Gloved fingers enter programs on a thermal cycler by pressing caps on tactile switches, which snap at 1.6 N and travel 0.25 mm. Taking the panel's surface as zero, the switch's round stem is 3.5 mm in diameter and ends 1 mm above it, the panel's opening is 15.8 x 7.8 mm with 1.9 mm corners, and a rubber sheet that grips the stem lies 2.5 mm below and must not be touched. The cap is fitted from above once the switches are in place, must stay on its stem and is wiped with 70% ethanol; each instrument has 18, which makes 54,000 a year.

At 54,000 a year a small moulding is the obvious choice, and ABS gives a little under a press fit without cracking when dry. Ethanol can craze ABS that stays strained, though, and wiping can carry it down to the socket. Caps pressed on their stems must be tried with 70% ethanol before ABS is settled; PBT is the alternative. The cap is 15 x 7 mm, so it has 0.4 mm all round in its opening.

It is 5 mm high with a socket 3 mm deep. The socket's end rests on the stem, which puts the cap's top 3 mm above the panel, where a gloved finger finds it. Its base then lies 0.5 mm above the rubber, and 0.25 mm is left when the key is down.

A plain round socket would need a very close bore to grip. This one is 3.8 mm wide with four small ribs, and each rib crushes by 0.1 mm on the stem, so the fit tolerates moulding errors. A conical mouth, 0.64 mm deep at the ribs, guides the stem in.

Two pockets of 3.2 x 4.2 mm core out the ends. They leave a 1.8 mm top and 1.4 mm outer walls, which limits sink marks. The upper edges are rounded by 0.8 mm.

The model, in CadQuery:

```python
"""Key cap, upright, with its base at z = 0.

KEY_Z (that base) and PCB_Z (the circuit board's top) are heights from the panel's surface.
"""

import cadquery as cq

KEY_W = 15
KEY_L = 7
KEY_H = 5
KEY_Z = -2
PCB_Z = -8.5
SWITCH_H = 9.5
STEM_D = 3.5


def pads(w, l, r):
    return cq.Sketch().rect(w, l).vertices().fillet(r)


body = (
    cq.Workplane("XY")
    .placeSketch(pads(KEY_W, KEY_L, 1.5))
    .extrude(KEY_H, taper=1)
    .faces(">Z")
    .edges()
    .fillet(0.8)
)

bore_h = PCB_Z + SWITCH_H - KEY_Z
ribs = (
    cq.Workplane("XY")
    .polarArray(STEM_D / 2 + 0.4, 45, 360, 4)
    .circle(0.5)
    .extrude(bore_h)
)  # each crushes by 0.1 on the switch's stem
bore = cq.Workplane("XY").circle((STEM_D + 0.3) / 2).extrude(bore_h).cut(ribs)

lead_in = (
    cq.Workplane("XZ")
    .polyline([(0, 0), (STEM_D / 2 + 0.3, 0), (STEM_D / 2 - 0.2, 0.8), (0, 0.8)])
    .close()
    .revolve(360, (0, 0, 0), (0, 1, 0))
)

pocket = cq.Workplane("XY").placeSketch(pads(3.2, 4.2, 0.5)).extrude(KEY_H - 1.8, taper=1)

result = (
    body.cut(bore)
    .cut(lead_in)
    .cut(pocket.translate((-4.5, 0, 0)))
    .cut(pocket.translate((4.5, 0, 0)))
)
```
